- Drives the hollow input of a robot's elbow reducer by a toothed belt.
- Belt: 5M, 12 mm wide. The motor's pulley has 28 teeth, and a step-down of 1.25 is wanted. The motor's pulley has a flange only on the motor's side.
- Datum: the input's end face, positive toward the motor.
- Input: 47 mm spigot, six M3 threads on a 41.5 mm circle; the reducer's case begins at -8 mm.
- Belt's middle plane: +5 mm.
- Motor plate at +13 mm, with a window for screw heads. Round the pulley: a bracket of 64 mm bore.
- A 34 mm cable sleeve turns slowly inside.
- Load: 6.6 N m peak, with the reducer at 75% efficiency, up to 4,800 rpm.
- 300 a year.

A step of 1.25 from 28 teeth gives 35. The pitch diameter is 55.7 mm and the peak belt pull 6.6 / 0.0279 = 237 N, light enough for 6061-T6. Aluminium also keeps the fast-turning inertia low. The blank is turned and the grooves are milled.

The toothed part is 14 mm wide, 1 mm more than the belt on each side. The motor's pulley guides the belt on one edge, so this one has its flange on the reducer's side. At 60 mm it stands 1 mm over the belt's back and clears the bracket by 2 mm.

A recess of 47 mm, 7 mm deep, centres the pulley on the spigot and ends 1 mm short of the case. Six M3 screws clamp it. The 36 mm bore clears the sleeve by 1 mm and leaves about 1 mm of metal beside the screw holes, the thinnest place.

The model, in build123d:

```python
"""J3 input pulley. z = 0 is its end toward the motor, and z runs toward the reducer; the input's end face lies at z = 12."""

import math
from typing import NamedTuple
from build123d import *

BIG_DOWEL = (5, 10)
SMALL_DOWEL = (3, 8)
X, Y, Z = Vector(1, 0, 0), Vector(0, 1, 0), Vector(0, 0, 1)
ADD = Mode.ADD
CUT = Mode.SUBTRACT
THREADS = {3: (0.5, 2.5, 3.4, 5.5), 4: (0.7, 3.3, 4.5, 7), 5: (0.8, 4.2, 5.5, 8.5), 6: (1, 5, 6.6, 10), 8: (1.25, 6.8, 9, 13),
           10: (1.5, 8.5, 11, 16), 12: (1.75, 10.2, 13.5, 18)}  # pitch, tap drill, clearance hole, cap head


def polar(r, angle, centre=(0, 0)):
    return centre[0] + r * math.cos(math.radians(angle)), centre[1] + r * math.sin(math.radians(angle))


def ring(pcd, count, start=0, centre=(0, 0)):
    return tuple(polar(pcd / 2, start + 360 * k / count, centre) for k in range(count))


def across(axis, at):
    """The plane square to an axis. Sketches on it read (y, z), (x, z) or (x, y)."""
    return Plane.YZ.offset(at) if axis == X else Plane.XZ.offset(-at) if axis == Y else Plane.XY.offset(at)


def spots(axis, at, points=((0, 0),)):
    return [across(axis, at).from_local_coords(p) for p in points]


def outline(*corners):
    """A face through corners (x, y), or (x, y, radius) where they are rounded."""
    points, runs = [Vector(c[0], c[1]) for c in corners], []
    for k, corner in enumerate(corners):
        here = points[k]
        back, on = (points[k - 1] - here).normalized(), (points[(k + 1) % len(points)] - here).normalized()
        if len(corner) == 2:
            runs.append([here])
            continue
        half, r = math.acos(back.dot(on)) / 2, corner[2]
        runs.append([here + back * (r / math.tan(half)), here + (back + on).normalized() * (r / math.sin(half) - r), here + on * (r / math.tan(half))])
    return joined(runs)


def joined(runs):
    edges = []
    for run, then in zip(runs, runs[1:] + runs[:1]):
        edges += [Edge.make_three_point_arc(*run)] if len(run) == 3 else []
        edges += [Edge.make_line(run[-1], then[0])] if (run[-1] - then[0]).length > 1e-6 else []
    face = Face(Wire(edges))
    return face if face.normal_at().Z > 0 else -face


def pull(face, axis, start, end, mode=ADD, taper=0):
    """Extrudes a sketch along an axis, from one station to another."""
    face, way = across(axis, start) * face, axis if end > start else -axis
    extrude(face if face.normal_at().dot(way) > 0 else -face, amount=abs(end - start), mode=mode, taper=taper)


def spun(profile, axis=Z, at=(0, 0, 0), mode=ADD):
    """Revolves a half section of (radius, station) corners about an axis through a point."""
    radial = Z if axis != Z and axis != -Z else X
    radial = X if abs(axis.dot(radial)) > 0.999 else (radial - axis * axis.dot(radial)).normalized()
    revolve(Plane(at, x_dir=radial, z_dir=radial.cross(axis)) * outline(*profile), Axis(at, axis), mode=mode)


def rod(d, start, end, axis=Z, at=(0, 0, 0), mode=ADD):
    spun([(0, start), (d / 2, start), (d / 2, end), (0, end)], axis, at, mode)


class Holes(NamedTuple):
    mouths: list
    out: Vector  # the way out of the metal
    d: float
    depth: float
    kind: str = "plain"  # or "tapped" (blind), "through" (tapped right through), "fit" (H7)
    sink: tuple = (0, 0)  # counterbore: diameter, depth
    lead: float = 0  # chamfer at the mouth
    fine: float = 0  # pitch, if it isn't coarse

    @property
    def thread(self):
        """Pitch and tap drill."""
        return (self.fine, self.d - self.fine) if self.fine else THREADS[self.d][:2]

    @property
    def drilled(self):
        return self.depth + 2.5 * self.thread[0] if self.kind == "tapped" else self.depth


def clear(mouths, out, m, depth, sunk=0):
    return Holes(mouths, out, THREADS[m][2], depth, sink=(math.ceil(THREADS[m][3] + 0.5), sunk) if sunk else (0, 0))


def seat(mouths, out, d, depth, lead=0.5):
    return Holes(mouths, out, d, depth, "fit", lead=lead)


def drill(*patterns):
    for holes in patterns:
        r, (sink_d, sunk) = holes.d / 2, holes.sink
        mouth = [(sink_d / 2, 0), (sink_d / 2, -sunk), (r, -sunk)] if sunk else [(r + holes.lead, 0), (r, -holes.lead)] if holes.lead else [(r, 0)]
        core = holes.thread[1] / 2 if holes.kind == "tapped" else 0
        tip = [(core, -holes.depth), (core, -holes.drilled)] if core else []
        tool = Solid.revolve(Plane.XZ * outline((0, 0), *mouth, (r, -holes.depth), *tip, (0, -holes.drilled)), 360, Axis.Z)
        with Locations(*[Plane(p, z_dir=holes.out) for p in holes.mouths]):
            add(tool, mode=CUT)


class Servo(NamedTuple):
    """Origin on the flange, shaft toward +z, plugs and key toward +x."""
    square: float
    pilot: float
    pcd: float
    m: int
    flange: float
    shaft: float
    shaft_l: float
    key: float
    length: float
    plug: float
    bore: float = 0  # of a hollow shaft

    def corners(self, centre=(0, 0)):
        return ring(self.pcd, 4, 45, centre)

    @property
    def holes(self):
        return clear(spots(Z, -self.flange, self.corners()), -Z, self.m, self.flange)

    @property
    def key_top(self):
        return self.shaft / 2 + 0.4 * self.key

    @property
    def joints(self):
        """Where the brake and the encoder begin."""
        return -round(0.58 * self.length), -round(0.82 * self.length)

    def socket(self, k, rear=False):
        """The front or rear face of the power plug (0) or the encoder plug (1)."""
        return Vector(self.square / 2 + self.plug / 2, (1 - 2 * k) * self.square / 9, self.joints[k] - 2 - 0.12 * self.length * rear)


SERVO_750 = Servo(80, 70, 90, 5, 8, 19, 35, 6, 129, 14)
SERVO_1000 = SERVO_750._replace(shaft_l=25, length=142)


class Reducer(NamedTuple):
    """Origin on the flange's seat, output toward +z."""
    flange: tuple  # diameter, thickness, bolt circle, screws, thread
    pilot: float
    depth: float
    upper: float
    out_z: float
    out: tuple  # diameter, bolt circle, screws, thread, spigot
    bore: float
    shaft: float
    end: tuple = ()  # input end: diameter, depth under the seat, bolt circle, thread
    foot: tuple = ()  # tapped holes in the underside: places, thread
    carrier: float = 0  # a cycloidal carrier runs right through, this wide
    groove: float = 0  # in the output's face, outside its screws: bore of the O-ring
    dowel: tuple = SMALL_DOWEL
    clock: float = 0  # the angle of the output's dowel
    sunk: float = 0  # of the flange's screws

    def rim(self, axis, at):
        return spots(axis, at, ring(self.flange[2], self.flange[3]))

    def face(self, axis, at):
        return spots(axis, at, ring(self.out[1], self.out[2], 180 / self.out[2]))

    def hub(self, at):
        return spots(Z, at, ring(self.end[2], 6))

    def pin(self, output):
        """Where the dowel of the case, or of the output, passes the joint's face."""
        return Vector(*polar(self.out[1] / 2, self.clock), self.out_z) if output else Vector(polar(self.flange[2] / 2, 180 + 180 / self.flange[3]))

    def pin_hole(self, output):
        return Holes([self.pin(output)], Z if output else -Z, self.dowel[0] + 0.02, self.dowel[1] / 2 + 1)

    def pin_seat(self, place, output=False):
        """The dowel's seat in the link that has the reducer at this place."""
        mouth = (place * Pos(self.pin(output))).position
        return seat([mouth], Plane(place).z_dir * (-1 if output else 1), self.dowel[0], self.dowel[1] / 2 + 1, 0)

    @property
    def flange_holes(self):
        return clear(self.rim(Z, self.flange[1]), Z, self.flange[4], self.flange[1], self.sunk)

    @property
    def out_holes(self):
        return Holes(self.face(Z, self.out_z), Z, self.out[3], 2.25 * self.out[3], "through")

    @property
    def end_holes(self):
        return Holes(self.hub(-self.end[1]), -Z, self.end[3], 2 * self.end[3], "through")

    @property
    def foot_holes(self):
        return Holes(spots(Z, -self.depth, self.foot[0]), -Z, self.foot[1], 2.4 * self.foot[1], "through")


SADDLE_ANGLES = (72, 155, 205, 288)
PLATE_ANGLES = (97, 130, 230, 263)
J3 = Reducer((142, 12, 131, 12, 5), 114, 28, 118, 22, (96, 70, 12, 6, 46), 36, 42, (47, 36, 41.5, 3), (tuple(polar(42, a) for a in SADDLE_ANGLES), 5), groove=84, dowel=BIG_DOWEL)
BELT_PITCH = 5
PULLEY_T = 14
PULLEY_RECESS = 7
PITCH_LINE = 0.57
GROOVE = (3.3, 2.2)
PLATE_T = 8


def pitch_radius(teeth):
    return teeth * BELT_PITCH / (2 * math.pi)


class Stage(NamedTuple):
    """A belt stage. Its motor plate slides on a saddle, which is screwed to the back of the reducer."""
    servo: Servo
    unit: Reducer
    motor_teeth: int
    teeth: int
    belt_teeth: int
    pulley_l: float
    saddle: tuple  # height, outer and inner radius
    plate_half: float
    plate_r: float

    @property
    def offset(self):
        """Distance between the two axes."""
        rest, step = BELT_PITCH * (self.belt_teeth - (self.teeth + self.motor_teeth) / 2), BELT_PITCH * (self.teeth - self.motor_teeth) / math.pi
        return round((rest + math.sqrt(rest ** 2 - 2 * step ** 2)) / 4, 2)

    @property
    def start(self):
        """From the motor's flange to the teeth."""
        return PLATE_T + self.saddle[0] + self.unit.depth - self.unit.end[1] + PULLEY_RECESS - self.pulley_l

    @property
    def hub_l(self):
        return min(8, self.start - 4)

    @property
    def bolt_r(self):
        return math.hypot(*self.unit.foot[0][0])

    @property
    def posts(self):
        return [polar(self.bolt_r, a) for a in PLATE_ANGLES]


J3_STAGE = Stage(SERVO_1000, J3, 28, 35, 56, 19, (21, 50, 32), 41, 50.5)


def groove_points(teeth):
    """One 5M groove on +x: mouth, flank, bottom, flank, mouth."""
    r, half = pitch_radius(teeth) - PITCH_LINE, GROOVE[0] / 2
    mouth, centre = math.sqrt(r * r - half * half), r - GROOVE[1] + half
    return [(mouth, -half), (centre, -half), (centre - half, 0), (centre, half), (mouth, half)]


def pulley_outline(teeth):
    r, runs = pitch_radius(teeth) - PITCH_LINE, []
    for k in range(teeth):
        a, b = ([Vector(p).rotate(Axis.Z, 360 * n / teeth) for p in groove_points(teeth)] for n in (k, k + 1))
        runs += [a[1:4], [a[4], Vector(polar(r, 360 * (k + 0.5) / teeth)), b[0]]]
    return joined(runs)


def hub_holes(unit, thickness):
    return clear(unit.hub(0), -Z, unit.end[3], thickness)


def hub_bore(unit, thickness, recess):
    """Inside of a wheel that is screwed to a reducer's input end."""
    r = unit.end[0] / 2
    return [(unit.bore / 2, 0), (unit.bore / 2, thickness - recess), (r, thickness - recess), (r, thickness - 0.3), (r + 0.3, thickness)]


def pulley_hub_d(stage):
    return round(2 * pitch_radius(stage.teeth) + 4)


def pulley_holes(stage):
    return hub_holes(stage.unit, stage.pulley_l - PULLEY_RECESS)


stage = J3_STAGE

with BuildPart() as pulley:
    pull(pulley_outline(stage.teeth), Z, 0, PULLEY_T)
    rod(pulley_hub_d(stage), PULLEY_T, stage.pulley_l)
    spun([(0, 0), *hub_bore(stage.unit, stage.pulley_l, PULLEY_RECESS), (0, stage.pulley_l)], mode=CUT)
    drill(pulley_holes(stage))

result = pulley.part
```
